The steering handle of a glass lifter swings between pairs of cheeks and must stop at 24 degrees below level, although the cheeks' slots would let it fall to 62 degrees, where the pane could hit it. Each side has a 40 mm square handle tube with a 2 mm wall on a pivot; the cheeks stand 40.6 mm apart on a vertical plate whose face is 25 mm behind the pivot. The operator may lean on the grip with 200 N, 0.8 m from the pivot, and the handle adds about 30 Nm. With one stop on each side, 120 are needed a year.

A fixed rib under the tube makes the limit independent of how tightly the handle is clamped. Leaning and weight make 160 + 30 = 190 Nm, or 95 Nm on each side. At a mean of 45 mm from the pivot that is about 2.1 kN.

The rib's upper edge slopes at 24 degrees and lies 20 mm under the pivot line, so the tube's flat underside lands on it along 30 mm, from 30 to 60 mm out. The tube's 2 mm wall must be tested for dents. From there the rib deepens to 41.5 mm at the vertical plate, where the bending is greatest.

I laser cut it from 10 mm S235. On the contact length the pressure is 2,100 / (30 × 10) = 7 MPa. It is welded in the middle of the gap, under the tube's centre line, and zinc plated with the bracket. Angle and position come from the cut edge, so there is nothing to adjust.

CAD program (FreeCAD, mm):

```python
"""Handle stop."""

import FreeCAD as App
import Part
from FreeCAD import Vector

Z = Vector(0, 0, 1)
HANDLE_DOWN = 24
BIG, SMALL = 50, 40
PIVOT = (56, 315)
BRACKET_T = 6
CHEEK_Z = (-78, 52)
REST, REST_T = (30, 60), 10  # between the cheeks a rib keeps the handle out of the slot's lower part, where the pane would strike it


def handle_stop_outline():
    """From the handle's pivot; the tube lies on its sloping edge."""
    foot = BIG / 2 + BRACKET_T - PIVOT[0]
    slope = App.Rotation(Z, -HANDLE_DOWN)
    near, far, under = (slope.multVec(Vector(x, z - SMALL / 2, 0)) for x, z in ((REST[0], 0), (REST[1], 0), (REST[1], -10)))
    points = [Vector(foot, near.y, 0), Vector(foot, CHEEK_Z[0] + 6, 0), under, far, near]
    return Part.Face(Part.makePolygon(points + points[:1]))


outline = handle_stop_outline()
thickness = REST_T

result = outline.extrude(Z * thickness)
Part.show(result)
```
